Two of these pieces, one on each side, hold a small anti-tip wheel at the end of a sloping arm on a rover. With the wheel's axis as datum, the arm's end cap begins 45 mm away, the arm itself 48 mm; it is 30 mm square, with an M6 slot along the middle of each side. A post on the arm begins 89 mm away. The wheel is 74 mm across and turns on a 30 mm long sleeve, on an M6 bolt. When the rover pitches forward the wheel takes up to 400 N, shared by both pieces, at 22 degrees to square with the arm. Gravel and rain are normal. Yearly need: 200.

Arm and sleeve are both 30 mm wide, so two identical flat plates make the fork, with no left or right hand. They are laser-cut from 3 mm 5052 aluminium.

Each plate is 100 x 36 mm. It reaches 14 mm beyond the wheel's axis and 86 mm along the arm, 3 mm short of the post. Two screws, at 60 and 77 mm, go into the arm's slot; a single one would let the fork swing.

The worst section is at the first screw: 200 N x cos 22° x 60 mm = 11.1 N m, on about 640 mm³ left beside the 6.6 mm hole, gives 17 MPa. There are also four spare holes of 4 mm.

CAD program (FreeCAD, mm):

```python
"""Fork plate."""

import FreeCAD as App
import Part
from FreeCAD import Vector

CLEAR = {3: 3.4, 4: 4.5, 5: 5.5, 6: 6.6, 8: 9, 10: 10.5}  # clearance holes by thread
FORK_SCREWS_S = (-296, -279)
FORK_T, FORK_W, FORK_TIP, FORK_TO = 3, 36, 14, -270
FORK_SPARE_HOLES, FORK_SPARE_D = [(0, -13), (0, 13), (35, 0), (51, 0)], 4
TIP_S = -356


def make_fork_plate():
    plate = Part.makeBox(FORK_TO - TIP_S + FORK_TIP, FORK_W, FORK_T, Vector(-FORK_TIP, -FORK_W / 2, 0))
    corners = [e for e in plate.Edges if e.BoundBox.ZLength > FORK_T / 2]
    plate = plate.makeFillet(3, corners)
    holes = []
    for x, y in [(0, 0)] + [(s - TIP_S, 0) for s in FORK_SCREWS_S]:
        holes.append(Part.makeCylinder(CLEAR[6] / 2, FORK_T + 2, Vector(x, y, -1)))
    for x, y in FORK_SPARE_HOLES:
        holes.append(Part.makeCylinder(FORK_SPARE_D / 2, FORK_T + 2, Vector(x, y, -1)))
    return plate.cut(holes)


result = make_fork_plate()
Part.show(result)
```
